Sausage casings are filled through a tube that a ring nut clamps to the outlet of a stuffer. This part joins tube and outlet. Datum: the outlet's flat front face.

- The outlet's face is a ring, 48 mm inside and 53.2 mm outside. This part must seal on it without a gasket.
- The nut's lip has a 46 mm hole and presses from the front, from 47.6 mm diameter outward. A recess 53.4 mm across and 0.5 mm deep in the nut centres this part. The nut's front ends about 5 mm ahead of the datum.
- The tube is 304, 32 mm outside with a 0.8 mm wall, cut square. It is joined for good.
- Meat must pass without a ledge that narrows the tube's bore, and a brush must reach everything.
- Up to 5.5 bar, which pushes forward with at most 1.2 kN.
- Quantity: 4,000 a year.

I press it from 0.8 mm 304, the same metal and thickness as the tube, so the weld between them heats both sides alike.

The flange is 53 mm across and flat. It sits in the nut's recess and stands 0.3 mm out of it, so the lip really presses it onto the outlet. From the flange the wall rises at 44 mm diameter, 1 mm inside the nut's hole, and narrows to 39 mm. The slope lets it leave the punch.

It is 13 mm high, which brings the weld about 8 mm clear of the nut. The flat top has a 30.4 mm hole, exactly the tube's bore, so there is no lip inside. The bends are rounded 2 mm and 4 mm outside, for the press and for the brush.

At 1.2 kN the flange bends over the 1.8 mm between its root and the lip: 1,200 / 138 × 1.8 / 0.107 ≈ 150 MPa, under 304's yield.

The part in OpenSCAD (millimetres):

```openscad
// Nozzle cone.

$fn = 96;

NOZZLE_T = 0.8;
NOZZLE_D = 32;
CONE_FLANGE = 53;
CONE_ROOT = 44;
CONE_TOP = 39;
CONE_H = 13;

function unit(v) = v / norm(v);
function reversed(list) = [for (i = [len(list) - 1 : -1 : 0]) list[i]];

// The arc that rounds corner b between its neighbours a and c.
function fillet(a, b, c, radius) =
    let (
        u = unit(a - b),
        v = unit(c - b),
        half = acos(u * v) / 2,
        centre = b + unit(u + v) * radius / sin(half),
        start = b + u * radius / tan(half) - centre,
        from = atan2(start[1], start[0]),
        sweep = sign(cross(v, u)) * (180 - 2 * half),
        steps = ceil($fn / 4)
    )
    [for (i = [0 : steps])
        let (angle = from + sweep * i / steps)
        centre + radius * [cos(angle), sin(angle)]];

// A polygon through corners [x, y], or [x, y, radius] where it is rounded.
function outline(corners) =
    let (
        n = len(corners),
        points = [for (c = corners) [c[0], c[1]]]
    )
    [for (i = [0 : n - 1])
        each len(corners[i]) == 3
            ? fillet(points[(i + n - 1) % n], points[i], points[(i + 1) % n], corners[i][2])
            : [points[i]]];

// The outline [radius, z] revolved about z.
module turned(corners) {
    rotate_extrude()
        polygon(outline(corners));
}

// The nozzle cone's outer (inset 0) or inner (inset NOZZLE_T) face: [radius, z].
function cone_face(inset, rim, bore) = [
    [rim, NOZZLE_T - inset],
    [CONE_ROOT / 2 - 0.77 * inset, NOZZLE_T - inset, 2 + inset],
    [CONE_TOP / 2 - 0.77 * inset, CONE_H - inset, 4 - inset],
    [bore, CONE_H - inset],
];

rim = CONE_FLANGE / 2;
bore = NOZZLE_D / 2 - NOZZLE_T;

turned(concat(cone_face(0, rim, bore), reversed(cone_face(NOZZLE_T, rim, bore))));
```
